The driven wheel of a toy car is 3 mm MDF on a plastic shaft. When a child holds it still, the shaft's flats press the wood at 10 MPa, about where it crushes. A piece behind the wheel must share that torque.
- Shaft: 5.4 mm round, two flats 3.7 mm apart and 3.9 mm wide, running 7 mm in from its end.
- Wheel: fills the first 3 mm from the shaft's end. Its nearest decorative hole begins 9.6 mm from the shaft axis and stays open.
- Fixed side plate: its face is 5.9 mm from the shaft's end, and must not be rubbed.
- Torque: 0.078 N m at stall, wheel and spacer together.
- Children fit it by hand, indoors. Each car has two, so 4,000 are needed a year.

Only 2.9 mm lies between the wheel and the side plate, so a 3 mm sheet would rub. I use 2 mm MDF, laser-cut, which leaves 0.9 mm of running gap.

It lengthens the seat on the flats from 3 to 5 mm. The pressure falls to 78 × 1.5 / (1.97² × 5) = 6 MPa. The two pieces only share the torque if they turn as one, so the spacer is glued to the wheel's back.

The bore is 3.7 mm across its flats, size for size with the shaft, and 5.5 mm on the round. It is snug enough to line up with the wheel's bore while the glue is wet, yet adds little push to the fit. The 12 mm outside leaves 3.25 mm of wood round the bore and stays well inside the wheel's holes.

The part in OpenSCAD (millimetres):

```openscad
// Wheel spacer. Lengthens the wheel's seat on the flats to 5, which bears a stalled motor at 6 MPa.

$fn = 96;

BORE_PLAY = 0.1;  // on the round of the motor's shaft
SHAFT_D = 5.4;
SHAFT_FLATS = 3.7;
SPACER_D = 12;
SPACER_T = 2;  // 2 mm MDF, glued to the wheel as its hub

// A circle with two flats, which face along x.
module flatted_round(d, flats) {
    intersection() {
        circle(d = d);
        square([flats, d + 1], center = true);
    }
}

linear_extrude(SPACER_T)
    difference() {
        circle(d = SPACER_D);
        flatted_round(SHAFT_D + BORE_PLAY, SHAFT_FLATS);  // slides onto the TT shaft, snug on its flats
    }
```
